A pool robot carries an air-filled electronics box on its left side. This part gives lift on the right, so that the robot doesn't roll. It must give at least 2.2 N of net lift, down to 2.5 m in chlorinated water. The robot also climbs the pool's walls, nose up.

Coordinates are x left, y aft and z up from the floor. The part hangs under a flat plate at z 130. Two round pegs point down from the plate at x -115, y -104 and y -62. They are 30 mm long and 4.4 mm across at the plate, tapering 0.6 degrees a side. A screw head 6.6 mm across and 2.9 mm high stands under the plate at x -132, y -70.

The free room runs from x -91.5 to -136, y -123.5 to -20, and down to z 25. Ahead of y -114 it starts only at x -94, as another foam block hangs there, down to z 84. Assembly is by hand, from below. We build 20,000 robots a year.

Lift of 2.2 N takes at least 225 cm³ of water displaced, plus the part's own weight. A hollow moulding could leak and fill, so I use closed-cell foam, steamed from beads in a shut mould.

The block is 40 x 78 mm at the plate and 90 mm deep, with 1 degree of draft. That is about 260 cm³, or 2.55 N, and leaves roughly 2.4 N after the foam's weight. Its lower edges are rounded by 3 mm.

Two holes, 3.7 mm at the mouth and 32 mm deep, grip the 4.4 mm pegs. Nothing else is needed: on the pool's floor the lift presses the block against the plate, and in air the pegs hold only its few grams. On a wall the 2.4 N pull toward the nose, some 45 mm from the plate, and tip the block about its front edge with 108 Nmm. The rear peg, 60 mm behind that edge, then holds 1.8 N at most. Over its 385 mm² in the foam, at a friction of 0.3, that takes a grip of 0.02 MPa, far less than foam squeezed by 0.35 mm a side gives. A recess 4 mm deep, open to the outer side, clears the screw head. How much the foam shrinks after long spells at 0.25 bar is to be tested.

CAD program (OpenSCAD, mm):

```openscad
// Float. Closed-cell foam in the right pocket: it balances the air in the electronics box, and helps to bear the motors in the robot's nose.

$fn = 96;

DRAFT = 1.0;
LEAST_DRAFT = 0.6;
PLATE_Z = 130;
DECK_SCREWS = [[125, -152], [132, -70], [132, 30], [132, 112]];
FLOAT_PEGS = [[-115, -104], [-115, -62]];
FLOAT_GRIP = 0.35;

foam_height = 90;
foam_corner = 6;
foam_fillet = 3;
eps = 0.01;

function slope(angle) = tan(angle);

// Hulls a round child, set at the centres of an oblong's four corners.
module oblong(width, length, radius, at = [0, 0]) {
    hull()
        for (a = [-1, 1], b = [-1, 1])
            translate([at[0] + a * (width / 2 - radius), at[1] + b * (length / 2 - radius), 0])
                children();
}

// A round cutter, down from z = 0: it narrows along its way by the draft.
module peg(length, radius, draft) {
    translate([0, 0, -length])
        cylinder(h = length + eps,
                 r1 = radius - length * slope(draft),
                 r2 = radius + eps * slope(draft));
}

module peg_holes(pegs) {
    for (p = pegs)
        translate([p[0], p[1], PLATE_Z])
            peg(32, (4.4 - 2 * FLOAT_GRIP) / 2, LEAST_DRAFT);
}

// One corner of the foam: a drafted cone with a rounded bottom edge.
module foam_post() {
    steps = 24;
    arc_r = foam_corner - (foam_height - foam_fillet) * slope(DRAFT) - foam_fillet / cos(DRAFT);
    arc_z = foam_fillet - foam_height;
    rotate_extrude()
        polygon(concat(
            [[0, 0], [0, -foam_height]],
            [for (i = [steps:-1:0])
                let (a = DRAFT + (90 - DRAFT) * i / steps)
                [arc_r + foam_fillet * cos(a), arc_z - foam_fillet * sin(a)]],
            [[foam_corner, 0]]
        ));
}

difference() {
    translate([0, 0, PLATE_Z])
        oblong(40, 78, foam_corner, [-115, -83])
            foam_post();

    peg_holes(FLOAT_PEGS);

    translate([0, 0, PLATE_Z])
        oblong(16, 10, 3, [-DECK_SCREWS[1][0] - 3, DECK_SCREWS[1][1]])
            peg(4, 3, DRAFT);
}
```
